On top of a motor's housing, a box must carry the power socket and shelter its wiring from coolant spray. With the socket's axis as datum, the housing offers a flat 45.4 mm wide between cooling grooves, four M3 threads on a 31.8 mm square in bare seats 6 mm across and 0.3 mm deep, a 17 x 22 mm lead window centred 8 mm to the rear, and an earth screw 24 mm forward and 8 mm aside. A flat gasket, 1.5 mm thick when free, seals the joint and works best at 1.2 mm. The socket's flange is 41.3 mm square, holed to match the threads; its 31.8 mm back and solder cups reach 14 mm below it, and the leads need about 15 mm beneath for their bends. A gasket between flange and box is 0.8 mm thick when free and 0.64 mm when squeezed. The box must be earthed through the housing. 10,000 a year.

Four long screws can hold socket and box together, so I give the box four through columns on the 31.8 mm square, joined to its side walls. It is die-cast in A380 with 3 mm walls, thinning to 2.4 mm where the front slopes, and is open below for the core.

The base is 45 mm wide to suit the flat. It reaches 24 mm back, past the window, and 33 mm forward, over the earth screw. Above 12 mm the front slopes back to a 42 mm square top that carries the socket's flange, with a 32.5 mm hole for its back. A height of 28 mm leaves about 16 mm under the solder cups.

The columns end in feet, 5.4 mm across, that stand 1.5 mm below the rim. 0.3 mm sinks into the seats, so the gasket is squeezed to exactly 1.2 mm however hard the screws are turned. The feet are milled and kept free of paint, which makes them the earth contact too.

CAD program (FreeCAD, mm):

```python
"""Connector box."""

import math
import FreeCAD as App
import Part
from FreeCAD import Vector

DRAFT = 1.5  # columns and core pins
CORE_DRAFT = 3  # front wall below the knee, socket's hole and feet
SQUEEZED = 0.8  # flat gaskets, fitted over free thickness
CLEAR = {3: 3.4, 4: 4.5, 5: 5.5, 6: 6.6}  # clearance holes
BOX_H = 28
BOX_KNEE = 12
BOX_R = 2
BOX_W, BOX_FRONT, BOX_REAR, BOX_TOP_W = 45, 33, 24, 42
BOX_WALL, BOX_HOLE, COLUMN_R = 3, 32.5, 4.8
BOX_GASKET_T = 1.5
EARTH_PAD_DEPTH = 0.3
FOOT_D = 5.4
FOOT_H = SQUEEZED * BOX_GASKET_T + EARTH_PAD_DEPTH
SOCKET_SCREW = 3
POWER = dict(flange=41.3, t=3.2, holes=31.8, thread=34.9, barrel=19, mouth=28.6, back=31.8, deep=9, pin=3.6, cup=5)


def tan(degrees):
    return math.tan(math.radians(degrees))


def square(pitch):
    return [(x * pitch / 2, y * pitch / 2) for x, y in ((1, 1), (-1, 1), (-1, -1), (1, -1))]


def box_level(z, inset):
    """The box's outline at height z; the front stands upright to the knee, then slopes back."""
    share, knee_front = z / BOX_H, BOX_FRONT - BOX_KNEE * tan(CORE_DRAFT)
    width = BOX_W + (BOX_TOP_W - BOX_W) * share
    rear = BOX_REAR + (BOX_TOP_W / 2 - BOX_REAR) * share
    front = BOX_FRONT - z * tan(CORE_DRAFT) if z <= BOX_KNEE else knee_front + (BOX_TOP_W / 2 - knee_front) * (z - BOX_KNEE) / (BOX_H - BOX_KNEE)
    x = width / 2 - inset - BOX_R
    y_front, y_rear = front - inset - BOX_R, -rear + inset + BOX_R
    centres = [(x, y_front), (-x, y_front), (-x, y_rear), (x, y_rear)]
    arcs = [
        Part.makeCircle(BOX_R, Vector(cx, cy, z), Vector(0, 0, 1), 90 * i, 90 * (i + 1))
        for i, (cx, cy) in enumerate(centres)
    ]
    edges = []
    for arc, following in zip(arcs, arcs[1:] + arcs[:1]):
        edges += [arc, Part.makeLine(arc.Vertexes[-1].Point, following.Vertexes[0].Point)]
    return edges


def box_solid(levels):
    """Flat walls and ruled corners between the outlines"""
    faces = [Part.Face(Part.Wire(levels[0])), Part.Face(Part.Wire(levels[-1]))]
    for lower, upper in zip(levels, levels[1:]):
        for a, b in zip(lower, upper):
            if isinstance(a.Curve, Part.Circle):
                faces.append(Part.makeRuledSurface(a, b))
            else:
                points = [a.Vertexes[0].Point, a.Vertexes[-1].Point, b.Vertexes[-1].Point, b.Vertexes[0].Point]
                faces.append(Part.Face(Part.makePolygon(points + points[:1])))
    solid = Part.makeSolid(Part.makeShell(faces))
    if solid.Volume < 0:
        solid.reverse()
    return solid


def column_sketch(radius, z):
    """Four columns for the screws, joined to the side walls, the rear two to the back wall too"""
    centre = POWER["holes"] / 2
    at = centre - radius
    far = at + BOX_W / 2
    diagonal = centre - radius * math.sqrt(0.5)
    columns = []
    for side in (1, -1):
        for arc, corners in (
            (
                [(centre, centre + radius), (at, centre), (centre, centre - radius)],
                [(far, centre - radius), (far, centre + radius)],
            ),
            (
                [(centre, -at), (diagonal, -diagonal), (at, -centre)],
                [(at, -far), (far, -far), (far, -at)],
            ),
        ):
            start, middle, end = [Vector(side * x, y, z) for x, y in arc]
            outside = [Vector(side * x, y, z) for x, y in corners]
            lines = Part.makePolygon([end] + outside + [start])
            columns.append(Part.Wire([Part.Arc(start, middle, end).toShape()] + lines.Edges))
    return columns


def box_casting():
    room = box_solid([box_level(z, BOX_WALL) for z in (0, BOX_KNEE - 1, BOX_H - BOX_WALL)])
    feet_of_columns = column_sketch(COLUMN_R, 0)
    tops_of_columns = column_sketch(COLUMN_R + BOX_H * tan(DRAFT), BOX_H)
    for bottom, top in zip(feet_of_columns, tops_of_columns):
        room = room.cut(Part.makeLoft([bottom, top], True, True))

    casting = box_solid([box_level(z, 0) for z in (0, BOX_KNEE, BOX_H)])
    casting = casting.cut(room)
    casting = casting.cut(
        Part.makeCone(BOX_HOLE / 2, BOX_HOLE / 2 + BOX_WALL * tan(CORE_DRAFT), BOX_WALL, Vector(0, 0, BOX_H - BOX_WALL))
    )
    feet = [
        Part.makeCone(FOOT_D / 2 - FOOT_H * tan(CORE_DRAFT), FOOT_D / 2, FOOT_H, Vector(x, y, -FOOT_H))
        for x, y in square(POWER["holes"])
    ]
    return casting.multiFuse(feet).removeSplitter()


box = box_casting()
for x, y in square(POWER["holes"]):
    box = box.cut(Part.makeCylinder(CLEAR[SOCKET_SCREW] / 2, BOX_H + FOOT_H + 2, Vector(x, y, -FOOT_H - 1)))

result = box.removeSplitter()
Part.show(result)
```
